- One of four uprights in a welded pedestal that carries a robot arm.
- Datum: the floor. A foot plate's top lies at 10 mm and the top plate's underside at 366 mm; the post is welded to both.
- Post centres: 340 by 520 mm. Horizontal 40 mm square ties are welded to two neighbouring faces, centred 150 mm up.
- The top plate has a 16 mm vent over each post's centre.
- Worst load on one post: 2.1 kN down and 1.0 kN sideways at its top, when the arm brakes hard.
- The top should move less than 0.3 mm sideways, since the arm's reach multiplies it.
- Indoors, dry, coated after welding.
- 200 a year.

The post is 366 − 10 = 356 mm long, and only its section is open. I take square tube, because ties and plates weld to flat faces without any shaping.

Stiffness settles the size. Treated as a plain cantilever, 60 × 60 × 4 tube moves 0.16 mm at its top under 1.0 kN. A 40 × 40 × 3 tube would move about 0.7 mm, which is too much. Strength is no issue: bending gives about 24 MPa and the vertical load 2 MPa, far below S235's yield.

It's sawn square at both ends and has no holes, since the top plate's vent already lets the welding gas out. Any saw with a length stop makes it.

The model, in CadQuery:

```python
"""Tall post. Its lower end is at z = 0, on the foot plate's top, 10 mm above the floor."""

import cadquery as cq

PEDESTAL_T = 20
POST = 60
POST_WALL = 4
PAD_T = 10
PEDESTAL_HEIGHT = 385
SEAT_T = PEDESTAL_T - 1

size = POST
wall = POST_WALL
length = PEDESTAL_HEIGHT - SEAT_T - PAD_T

bore = (
    cq.Workplane("XY")
    .rect(size - 2 * wall, size - 2 * wall)
    .extrude(length)
    .edges("|Z")
    .fillet(0.5 * wall)
)

result = (
    cq.Workplane("XY")
    .rect(size, size)
    .extrude(length)
    .edges("|Z")
    .fillet(1.5 * wall)
    .cut(bore)
)
```
